A robot wrist has three gears in oil on one side, and this cover closes them in. The wrist's flat face is the datum. Its outline is a belt round two circles, of radius 113 on the tilt axis and 104 at 262 mm behind it, with a rim 11 wide for a gasket 0.8 thick when squeezed. Twelve M5 threads follow the rim, five to each end's half circle, 45° apart, at radii of 107.5 and 98.5, with two at mid-length, 103 off the centre line. The gears are 175 across on the tilt axis, 130 at 147.5 mm behind it and 55 at 235. Gears and shafts stand 10 mm out of the face, but the middle gear, an idler, has a hub, 62 across, that stands out 13.6 mm, and its pin's head, 28 across, 16.6 mm. Outside, over the tilt axis, a hose clamp with an M5 stud needs a hold. Oil is filled here. The wrist swings fast, so weight counts. 1,000 a year.

Weight and the long rounded shape point to aluminium. A356 in a sand mould suits this number and needs no costly die.

The cover stands 26 mm out of the datum. Its roof is 7 thick, which puts the inside at 19 mm, 2.4 above the pin's head. The far edge is rounded by 18, so hoses slide over it.

Over the tilt axis an inner boss, 22 across, thickens the roof to 14 for the clamp's M5 thread, which stays blind. It still clears the shaft by 2 mm. The boss is thicker than the roof that feeds it, so the mould needs a chill there.

The hollow ends 286 mm behind the tilt axis. The solid metal beyond gives the M16 × 1.5 filler, at 310, a long thread. Only the joint face is milled. The screws sink into 12 mm counterbores and grip 6.2 mm.

CAD program (CadQuery, mm):

```python
"""Gear cover. The origin is the wrist's middle, on the tilt axis, which is x. The wrist's flat face lies at x = -142, and the cover stands out toward -x; y runs back."""

import math
import cadquery as cq

CLEAR = {3: 3.4, 4: 4.5, 5: 5.5, 6: 6.6, 8: 9, 10: 11, 12: 13.5, 16: 17.5, 20: 22}
DRAFT = 1.5
STOCK = 3
GASKET_GAP = 0.8


def facing(x):
    """The plane at -x that looks out of the cover; its x axis runs back."""
    return cq.Plane(origin=(-x, 0, 0), xDir=(0, 1, 0), normal=(-1, 0, 0))


def polar(radius, angle):
    return radius * math.cos(math.radians(angle)), radius * math.sin(math.radians(angle))


def around(centre, radius, angles):
    return [(centre[0] + polar(radius, a)[0], centre[1] + polar(radius, a)[1]) for a in angles]


GEAR_RIM = 142
GEAR_COVER_OUT = 168
GEARBOX_Y = 262
GEAR_CHEEK = [(0, 0, 113), (GEARBOX_Y, 0, 104)]
GEAR_COVER_SCREWS = around((0, 0), 107.5, range(90, 271, 45)) + around((GEARBOX_Y, 0), 98.5, range(-90, 91, 45)) + around((GEARBOX_Y / 2, 0), 103, (90, 270))
WRIST_PLUG = (310, 0)
COVER_GRIP = 7


def slab(circles, height, edge, start):
    """A drafted body on the outline that a belt takes round two circles (a, b, radius); its far edge is rounded."""
    p, q = circles
    normal = math.degrees(math.acos((p[2] - q[2]) / (q[0] - p[0])))
    (p_low, p_far, p_high) = around(p, p[2], (-normal, 180, normal))
    (q_low, q_far, q_high) = around(q, q[2], (-normal, 0, normal))
    return (
        cq.Workplane(facing(start))
        .moveTo(*p_low)
        .lineTo(*q_low)
        .threePointArc(q_far, q_high)
        .lineTo(*p_high)
        .threePointArc(p_far, p_low)
        .close()
        .extrude(height, taper=DRAFT)
        .faces("<X")
        .edges()
        .fillet(edge)
    )


# the casting: its outer body less its core, which leaves a boss for the hose clamp
rim = GEAR_RIM - STOCK
boss = (
    cq.Workplane("YZ", origin=(-(GEAR_COVER_OUT - 6), 0, 0))
    .circle(22 / 2)
    .extrude(8, taper=DRAFT)
    .faces(">X")
    .edges()
    .fillet(2)
)
core = slab([(0, 0, 95), (200, 0, 86)], GEAR_COVER_OUT - 7 - rim, 8, rim).cut(boss)
cover = slab(GEAR_CHEEK, GEAR_COVER_OUT - rim, 18, rim).cut(core)

# the milled joint face
joint = cq.Workplane("YZ", origin=(-(GEAR_RIM + GASKET_GAP), 0, 0)).rect(3000, 3000).extrude(30)
cover = cover.cut(joint)

# cover screws, filler plug, and the hose clamp's seat with its tapped hole
cover = (
    cover.copyWorkplane(cq.Workplane(facing(GEAR_COVER_OUT)))
    .pushPoints(GEAR_COVER_SCREWS)
    .cboreHole(CLEAR[5], 12, GEAR_COVER_OUT - GEAR_RIM - COVER_GRIP)
    .pushPoints([WRIST_PLUG])
    .hole(16)
    .pushPoints([(0, 0)])
    .hole(10, 1)
    .pushPoints([(0, 0)])
    .hole(5, 1 + 6.5)
    .pushPoints([(0, 0)])
    .hole(4.2, 1 + 6.5 + 3 * 0.8)
)

result = cover
```
